At the front of a robot's tubular forearm, one piece must join the tube to the two cheeks that carry the wrist; ten robots are built a year. From the tube's end face, forward positive: the tube is 90 mm outside and 80 mm inside over its last 19 mm, with six countersunk M4 holes at -9 mm, every 60° and the first 30° from the wrist axis's direction; the cheeks' feet stand 72 mm apart from +14 to +60 mm, each with M6 screws at +29 and +46 mm, 16 mm to either side of the middle, that reach 12 mm in, and 6 mm dowels on the middle line at +26 and +50 mm; the wrist axis crosses at +113 mm, and its swinging housing leaves room up to +63 mm. The wrist puts up to 120 Nm of bending on the joint and the forearm's roll up to 120 Nm of twist, outdoors.

A round spigot at one end and two flat seats at the other suggest a turned piece with two milled flats. I take aluminium 6061-T6, because this weight hangs far out on the arm.

The spigot is 79.94 mm across and 18 mm long, bored to 66 mm. That leaves 7 mm of wall for the six radial M4 threads. The twist puts 120 / 0.04 / 6 = 500 N on each screw, which an M4 carries easily.

Ahead of the tube the body keeps the tube's 90 mm. The flats lie 36 mm from the axis, and the bore behind them is 52 mm, so 10 mm of metal holds the dowels. At the M6 threads, off the middle, the wall is about 15 mm thick and takes the full 12 mm of engagement. The dowels locate the cheeks and the screws clamp them. The flats begin at +13.5 mm, which leaves 0.5 mm between the step and the cheeks' feet. Begun at +14 mm, just where the feet end, they would leave no gap, and a foot 0.1 mm too long would meet the step before its dowels line up. A 5 mm front wall closes the bore ahead, and the front edge is coned down to 72 mm. The holes for screws and dowels all break through into the bore, so the screws and the spigot go in with sealant to keep the rain out.

The model, in CadQuery:

```python
"""Wrist head. z points forward along the forearm, and the tube's end face lies at z = 351; x is the wrist axis's direction."""

import cadquery as cq

FOREARM_LENGTH = 618
EDGE = 0.5  # lead-in chamfer
TIGHT = 0.02  # interference of a dowel's hole

FIT = 0.06
ROLL_Y = 154
FOREARM_D, FOREARM_FIT, FOREARM_Z, FOREARM_LAP = 90, 80, (170, 351), 18  # FOREARM_Z: the tube's two ends, along z
WRIST_Z = FOREARM_LENGTH - ROLL_Y
HEAD_FLAT = 36
FOOT_GAP = 0.5  # between a cheek's foot and the step behind its flat
CHEEK_Y = (-99, -53)
CHEEK_SCREWS = [(x, y) for x in (-16, 16) for y in (-84, -67)]
CHEEK_DOWELS = [(0, y) for y in (-87, -63)]

back, end = FOREARM_Z[1] - FOREARM_LAP, WRIST_Z + CHEEK_Y[1]
spigot, outer = (FOREARM_FIT - FIT) / 2, FOREARM_D / 2
shoulder, step = FOREARM_Z[1], FOREARM_Z[1] + 6

# Half the section of the turned piece, with its edges broken
part = (
    cq.Workplane("XZ")
    .polyline(
        [
            (33 + EDGE, back),
            (spigot - EDGE, back),
            (spigot, back + EDGE),
            (spigot, shoulder),
            (outer - EDGE, shoulder),
            (outer, shoulder + EDGE),
            (outer, end - 9),
            (outer - 9, end),
            (0, end),
            (0, end - 5),
            (26, end - 5),
            (26, step + EDGE),
            (26 + EDGE, step),
            (33, step),
            (33, back + EDGE),
        ]
    )
    .close()
    .revolve(360, (0, 0), (0, 1))
)

# Flats for the cheeks
foot = WRIST_Z + CHEEK_Y[0] - FOOT_GAP
flats = (
    cq.Workplane("XY", origin=(0, 0, foot))
    .rarray(FOREARM_D + HEAD_FLAT, 1, 2, 1)
    .rect(FOREARM_D - HEAD_FLAT, 2 * FOREARM_D)
    .extrude(end - foot)
)
part = part.cut(flats)

# Screws and dowels of the cheeks, through both walls
for points, d in ((CHEEK_SCREWS, 6), (CHEEK_DOWELS, 6 - TIGHT)):
    part = part.cut(
        cq.Workplane("YZ", origin=(0, 0, WRIST_Z))
        .pushPoints(points)
        .circle(d / 2)
        .extrude(FOREARM_D, both=True)
    )

# Six screws round the forearm, in opposite pairs
screw_pair = (
    cq.Workplane("YZ", origin=(0, 0, FOREARM_Z[1] - FOREARM_LAP / 2))
    .circle(4 / 2)
    .extrude(FOREARM_D, both=True)
)
for angle in (30, 90, 150):
    part = part.cut(screw_pair.rotate((0, 0, 0), (0, 0, 1), angle))

result = part
```
